- This pinion drives a servo's output gear and carries the highest tooth load in the train: 100 N at stall, from 0.28 N m.
- Datum: the top end of the gear below it on the same pin.
- Output gear: brass, 33 teeth, module 0.5, 25°, shift −0.2, axis 11.03 mm away, from height 0.15 to 4.65. Reduction 3:1; each gear gives up 0.015 mm of tooth thickness for play.
- Driving wheel: steel, on this axis, reamed 5.5 mm, its web from 5.85 to 7.15. It is fitted from above and must be held without a key.
- Fixed 2 mm pin; a bush closes the space at 7.4.
- Up to 216 rpm in grease, reversing constantly.
- 50,000 a year.

A 3:1 reduction on 33 teeth means eleven. At 25° and with a +0.2 shift they aren't undercut, so they keep a broad foot for the 100 N. The root is 4.45 mm and the bore 2.01, which leaves 1.2 mm of steel beneath the teeth.

I use heat-treated 42CrMo4, turned and reamed from bar. The teeth are hobbed from end to end, which they could not be with the wheel already in place.

The pinion is 7.2 mm long. 5.8 mm of full teeth cover the output gear's 4.5 mm face with some to spare. The top 1.4 mm is turned down to 5.54 mm and pressed into the wheel's 5.5 mm bore, where eleven tooth ends bite and carry the torque. The wheel's web rests on the shoulder. The press can close the bore at that end by about 0.01 mm, which is all its play on the pin, so the bore is sized to 2.01 mm again once the wheel is on.

The end stands 0.1 mm above the web, so the pinion meets the bush and the wheel doesn't.

The model, in build123d:

```python
"""Third pinion, drawn upside down: z = 0 is its top end, in the wheel, 7.25 above the brief's datum."""

from collections import namedtuple
from math import acos, cos, pi, radians, sin, tan
from build123d import *

Gear = namedtuple("Gear", "module teeth shift pressure backlash", defaults=(20, 0))
LAST_SHIFT, LAST_PRESSURE, LAST_BACKLASH = 0.2, 25, 0.015  # squat teeth for the brass; each gear gives this backlash
THIRD_PINION = Gear(0.5, 11, LAST_SHIFT, LAST_PRESSURE, LAST_BACKLASH)


def tip_d(gear):
    return gear.module * (gear.teeth + 2 + 2 * gear.shift)


def root_d(gear):
    return gear.module * (gear.teeth - 2.5 + 2 * gear.shift)


FLOOR = 24  # of the gear room, from the underside of the case
END_PLAY = 0.05
PROUD = 0.1  # bushes and pinions stand out by this, as thrust faces
PRESS = 0.04
BREAK = 0.15  # chamfer on small turned pieces
PIN_D, PIN_PLAY = 2, 0.01  # plain h5 pins: a push fit in the H7 bushes, and this play in the gears
PINION_BORE = PIN_D + PIN_PLAY
FIRST_FACE, SECOND_FACE, THIRD_FACE, OUTPUT_FACE = 1, 1.2, 2, 4.5
WHEEL_GAP = 0.5  # between wheels that overlap, twice what they can float
LARGE_SEAT_D = 5.5
DISH_DEPTH = 0.7
DECK_BUSH_TOP = FLOOR + 2 * PROUD
FIRST_PINION_Z = DECK_BUSH_TOP + END_PLAY
FIRST_WHEEL_Z = FIRST_PINION_Z + PROUD
SECOND_WHEEL_Z = FIRST_WHEEL_Z + FIRST_FACE + WHEEL_GAP
THIRD_PINION_Z = SECOND_WHEEL_Z + SECOND_FACE + WHEEL_GAP
OUTPUT_TEETH_Z = THIRD_PINION_Z + PROUD
THIRD_WHEEL_Z = OUTPUT_TEETH_Z + OUTPUT_FACE + WHEEL_GAP
TRAIN_TOP = THIRD_WHEEL_Z + THIRD_FACE + PROUD
THIRD_PINION_LENGTH = TRAIN_TOP - THIRD_PINION_Z


def level(z):
    return Plane.XY.offset(z)


def side_view(*points):
    """A closed outline of (x, z) points."""
    with BuildSketch(Plane.XZ) as face:
        with BuildLine():
            Polyline(*points, close=True)
        make_face()
    return face.sketch


def polar(r, angle):
    return r * cos(angle), r * sin(angle)


def half_tooth(gear, r):
    """Half the angle that an involute tooth takes up at radius r."""
    pressure, pitch_r = radians(gear.pressure), gear.module * gear.teeth / 2
    thick = gear.module * (pi / 2 + 2 * gear.shift * tan(pressure)) - gear.backlash
    roll = acos(min(1, pitch_r * cos(pressure) / r))
    return thick / (2 * pitch_r) + tan(pressure) - pressure - tan(roll) + roll


def gear_outline(gear, z):
    """Involute teeth, the first of them on +x."""
    tip, root, step = tip_d(gear) / 2, root_d(gear) / 2, 2 * pi / gear.teeth
    foot = max(root, gear.module * gear.teeth / 2 * cos(radians(gear.pressure)))
    radii = [foot + (tip - foot) * k / 3 for k in range(4)]
    rising, falling = ([polar(r, side * half_tooth(gear, r)) for r in radii] for side in (-1, 1))
    start = half_tooth(gear, foot)
    with BuildLine() as tooth:
        if foot > root:
            Line(polar(root, -start), rising[0])
            Line(falling[0], polar(root, start))
        Spline(*rising)
        ThreePointArc(rising[-1], (tip, 0), falling[-1])
        Spline(*falling[::-1])
        ThreePointArc(polar(root, start), polar(root, step / 2), polar(root, step - start))
    with BuildSketch(level(z)) as teeth:
        make_face([edge.moved(place) for place in PolarLocations(0, gear.teeth) for edge in tooth.edges()])
    return teeth.sketch


def tooth_gaps(gear, z):
    with BuildSketch(level(z)) as gaps:
        Circle(tip_d(gear) / 2 + gear.module)
        add(gear_outline(gear, 0), mode=Mode.SUBTRACT)
    return gaps.sketch


def pinion_profile(gear, length, seat_d, stub_length):
    """A pinion's blank as (radius, z), from the end that goes into the wheel."""
    stub, tip = (seat_d + PRESS) / 2, tip_d(gear) / 2
    return [(stub - BREAK, 0), (stub, BREAK), (stub, stub_length), (tip, stub_length), (tip, length - BREAK), (tip - BREAK, length)]


THIRD_PINION_SIZES = (THIRD_PINION, THIRD_PINION_LENGTH, LARGE_SEAT_D, THIRD_FACE - DISH_DEPTH + PROUD)


def stub_pinion(gear, length, seat_d, stub_length):
    bore = PINION_BORE / 2
    with BuildPart() as pinion:
        outside = pinion_profile(gear, length, seat_d, stub_length)
        revolve(side_view((bore, BREAK), (bore + BREAK, 0), *outside, (bore + BREAK, length), (bore, length - BREAK)), Axis.Z)
        extrude(tooth_gaps(gear, 0), length, dir=(0, 0, 1), mode=Mode.SUBTRACT)
    return pinion.part


result = stub_pinion(*THIRD_PINION_SIZES)
```
